Please design the piece that keeps a drone's rotor from flying off its motor. The rotor's vertical shaft slides in the inner ring of its lower ball bearing. This piece goes on the shaft's lower end and pushes up against that ring.

The datum is the ring's lower face, which is level with the shaft's end.
- The inner ring is 12 mm in bore and 15.8 mm outside.
- The outer ring, which stands still, begins at 16.4 mm diameter and must not be touched.
- The shaft's end has an M5 thread, 12 mm deep.
- A fixed face lies 4.5 mm below the datum, in a recess at least 24 mm across.

The rotor lifts with up to 212 N and a spring adds 30 N. It turns at up to 4,700 rpm, in damp air. Yearly need: 900.

The piece is a washer with a sunk screw. The load is small: 242 N on an M5 screw's 14.2 mm² is 17 MPa. The room below is what shapes it.

- The outside is 15.8 mm, the same as the inner ring. It covers the whole ring face and stays 0.3 mm inside the standing outer ring.
- It is 3.8 mm high, which leaves 0.7 mm to the fixed face. A raised screw head would leave room for a washer of only about 1 mm, so the hole is countersunk to 11.2 mm and the M5 head ends flush. The screw goes in with thread lock, because the rotor flies off if it works loose.
- Under the countersink, 0.95 mm of straight 5.5 mm hole remains, so the edge at the bearing face isn't sharp.

It is round all over, so it is turned and parted from bar. The bearing face is skimmed in a second chucking, because it must run true against the ring. Stainless 303 cuts freely and needs no coating that could flake into the bearing.

The model, in CadQuery:

```python
"""Retainer. Z points up from its countersunk lower face; the bearing face, at z = 3.8, lies on the brief's datum."""

import cadquery as cq

INNER_RING_D = 15.8
RETAINER_H = 3.8

sink = 11.2 / 2  # ISO 10642 M5

# Half section (r, z), revolved about Z
result = (
    cq.Workplane("XZ")
    .polyline(
        [
            (sink, 0),
            (INNER_RING_D / 2, 0),
            (INNER_RING_D / 2, RETAINER_H),
            (2.75, RETAINER_H),
            (2.75, sink - 2.75),
        ]
    )
    .close()
    .revolve(360, (0, 0, 0), (0, 1, 0))
)
```
